- Closes the top of a small oven that keeps a vacuum sensor at 80 °C, and should be as warm as the oven's wall. Datum: the top edge of the oven can.
- Can: aluminium, 65 mm outside, 60 mm bore.
- Two M3 screws, opposite each other on a 27 mm radius, pull the lid down on the can. A solder tag and a spring leaf lie under their heads and must make electrical contact with the lid.
- Five thin wires leave through a silicone grommet, centred 16 mm from the axis and at right angles to the line of the screws. It fits an 11 mm hole in a 3.2 mm panel.
- Below: a copper tube ends 3.55 mm under the datum.
- Above: 5 mm of foam, then a plastic floor 7 mm over the datum.
- 1,500 of them each year.

Foam and floor leave 2 mm above the can's edge, while the grommet wants a 3.2 mm panel. The lid gets both by sinking into the can: a 2 mm flange rests on the edge, and a 1.2 mm spigot below it makes up the thickness. The spigot's face stays 2.35 mm above the copper tube.

The spigot is 59.6 mm across, which centres the lid in the 60 mm bore with 0.2 mm a side; a 0.3 mm chamfer leads it in. The flange is 64.6 mm, just inside the can's outer wall.

Two 3.4 mm holes pass the M3 screws. They lie within the spigot, where the lid has its full 3.2 mm to resist bending between screw and can wall. The 11 mm hole takes the grommet.

Aluminium 6061-T6 carries heat in from the can, so the lid has no cool middle. It is turned, drilled and tumbled, and left without a coating, because tag and leaf need bare metal.

CAD program (FreeCAD, mm):

```python
"""Oven lid, upright. z = 0 is the spigot's lower face; the can's top edge is at z = 1.2."""

import FreeCAD as App
import Part
from FreeCAD import Vector

EDGE = 0.3  # chamfer on ends that enter a bore
M3_CLEAR = 3.4
CAN_SPIGOT_D = 59.6
END_D = 64.6
LID_T, LID_SPIGOT = 3.2, 1.2
BOLT_R = 27
TIE_SCREWS = [(BOLT_R, 0), (-BOLT_R, 0)]
WIRE_AT = (0, 16)
GROMMET_HOLE = 11


def hole(diameter, x, y):
    """Cutter for a hole through the lid."""
    return Part.makeCylinder(diameter / 2, LID_T + 2, Vector(x, y, -1))


spigot = Part.makeCylinder(CAN_SPIGOT_D / 2, LID_SPIGOT)
spigot = spigot.makeChamfer(EDGE, [e for e in spigot.Edges if abs(e.CenterOfMass.z) < 1e-3])
plate = Part.makeCylinder(END_D / 2, LID_T - LID_SPIGOT, Vector(0, 0, LID_SPIGOT))
lid = spigot.fuse(plate).removeSplitter()

for x, y in TIE_SCREWS:
    lid = lid.cut(hole(M3_CLEAR, x, y))
lid = lid.cut(hole(GROMMET_HOLE, *WIRE_AT))

result = lid
Part.show(result)
```
